The controls of a welding cell, about 9.5 kg in all, are wired on the bench and then put into their cabinet as one unit, 20 times a year. The carrier must pass a front opening of 546 by 694 mm and rest on four M6 spacers at (±240, ±310) from its centre. Just behind the opening's left edge, 17 to 73 mm below its middle, the door latch's keeper reaches 11 mm into the way. The carrier holds three 35 mm rails with M5 screws at x = ±228, y = 230, 60 and -250; a servo drive at x = -225 and -15, and a controller at x = 45 and 215, all at y = -95; and an earth lug at (-200, -180). It must conduct to the lug.

Everything is fitted from the front, since the back cannot be reached once the plate is in. That calls for threads in the plate itself, so I choose 5 mm S235: an M5 thread gets six turns, and no nuts are needed.

The plate is 520 by 660 mm. It passes the opening with 13 mm to spare at each side and 17 at top and bottom, but with only 2 at the latch's keeper. So it is brought in 5 mm to the right of its place, which leaves 7 mm at the keeper and 8 at the right, and is moved across once it is past. It still leaves 20 mm from the spacer holes' centres to its side edges.

It is laser cut with rounded corners, and eleven M5 holes are tapped: six for the rails, four for the two devices and one for earth. Four 6.6 mm holes take the spacers' screws. The finish is zinc rather than paint, so the earth lug makes contact on bare metal.

The model, in build123d:

```python
"""Mounting plate."""

import math
from typing import NamedTuple
from build123d import *

PITCH = {3: 0.5, 4: 0.7, 5: 0.8, 6: 1, 8: 1.25, 10: 1.5, 12: 1.75, 16: 2}  # ISO 261 coarse
CLEAR = {3: 3.4, 4: 4.5, 5: 5.5, 6: 6.6, 8: 9, 10: 11, 12: 13.5, 16: 17.5}  # ISO 273 medium
PORT = (8, 1, 11)  # for grease, M8 x 1: thread, pitch, depth of the thread
RIVET_NUT = {4: (6, 12, 6), 6: (9, 16, 8), 8: (11, 19, 10), 10: (13, 23, 12)}  # with a flush head: hole, length, length of the thread
UP = (Align.CENTER, Align.CENTER, Align.MIN)
PZ = (0, 0, 1)
SIDES = (-1, 1)
CENTRE = [(0, 0)]


class Holes(NamedTuple):
    """Like holes that go into a plane, against its normal. kind: through, flat, reamed, reamed blind, reamed to the point, tapped, tapped through, port or rivet nut."""
    plane: Plane
    spots: list
    d: float
    depth: float
    kind: str = "through"


def level(z):
    return Plane.XY.offset(z)


def corners(dx, dy, x=0.0, y=0.0):
    return [(x + i * dx / 2, y + j * dy / 2) for i in SIDES for j in SIDES]


def rectangle(x0, y0, x1, y1):
    return [(x0, y0), (x1, y0), (x1, y1), (x0, y1)]


def centred(w, h):
    return rectangle(-w / 2, -h / 2, w / 2, h / 2)


def outline(points, plane=Plane.XY, radius=0.0):
    """A sketch through the points, with rounded corners if a radius is given."""
    with BuildSketch(plane) as sketch:
        with BuildLine():
            Polyline(*points, close=True)
        make_face()
        if radius:
            fillet(sketch.vertices(), radius)
    return sketch.sketch


def round_bar(d, z0, z1, plane=Plane.XY, spots=CENTRE, mode=Mode.ADD):
    with Locations(*[plane.location * Pos(x, y, z0) for x, y in spots]):
        Cylinder(d / 2, z1 - z0, align=UP, mode=mode)


def drill(*groups):
    """Cuts the holes. A blind thread or reamed hole has its drill's run-out under it."""
    for h in groups:
        round_bar(RIVET_NUT[h.d][0] if h.kind == "rivet nut" else h.d, -h.depth, 0, h.plane, h.spots, Mode.SUBTRACT)
        if h.kind == "port":
            round_bar(PORT[0], -PORT[2], 0, h.plane, h.spots, Mode.SUBTRACT)
        if h.kind == "tapped":
            round_bar(tap_drill(h.d), -h.depth - 2 * PITCH[h.d], -h.depth, h.plane, h.spots, Mode.SUBTRACT)
        if h.kind == "reamed blind":
            round_bar(ream_drill(h.d), -h.depth - 1, -h.depth, h.plane, h.spots, Mode.SUBTRACT)


def tap_drill(m):
    return round(m - PITCH[m] + 0.01, 1)


def ream_drill(d):
    return round(d - 0.2, 1) if d < 13 else math.floor(d) - 0.5


def plate(points, t, *holes, radius=0.0):
    """A flat piece on z = 0, cut to the points."""
    with BuildPart() as flat:
        extrude(outline(points, radius=radius), amount=t, dir=PZ)
        drill(*holes)
    return flat.part


def through(t, spots, d):
    return Holes(level(t), spots, d, t)


def tapped(t, spots, m):
    return Holes(level(t), spots, m, t, "tapped through")


LUG = 10


def lug_spots(w, x=0.0, y=0.0):
    return [(x + s * (w / 2 + LUG), y) for s in SIDES]


MOUNTING = (520, 660, 5)
SPACER_SPOTS = corners(480, 620)
RAIL_L = 480
RAIL_YS = (230, 60, -250)
RAIL_SCREWS = [(s * (RAIL_L / 2 - 12), 0) for s in SIDES]
SERVO_DRIVE, SERVO_DRIVE_AT = (190, 85, 180), (-120, -95)
WOBBLE_BOX, WOBBLE_BOX_AT = (150, 70, 90), (130, -95)
EARTH_AT = (-200, -180)
MOUNTING_TAPS = tapped(MOUNTING[2], [(x, y) for y in RAIL_YS for x, _ in RAIL_SCREWS] + lug_spots(SERVO_DRIVE[0], *SERVO_DRIVE_AT) + lug_spots(WOBBLE_BOX[0], *WOBBLE_BOX_AT) + [EARTH_AT], 5)

w, h, t = MOUNTING

result = plate(centred(w, h), t, MOUNTING_TAPS, through(t, SPACER_SPOTS, CLEAR[6]), radius=6)
```
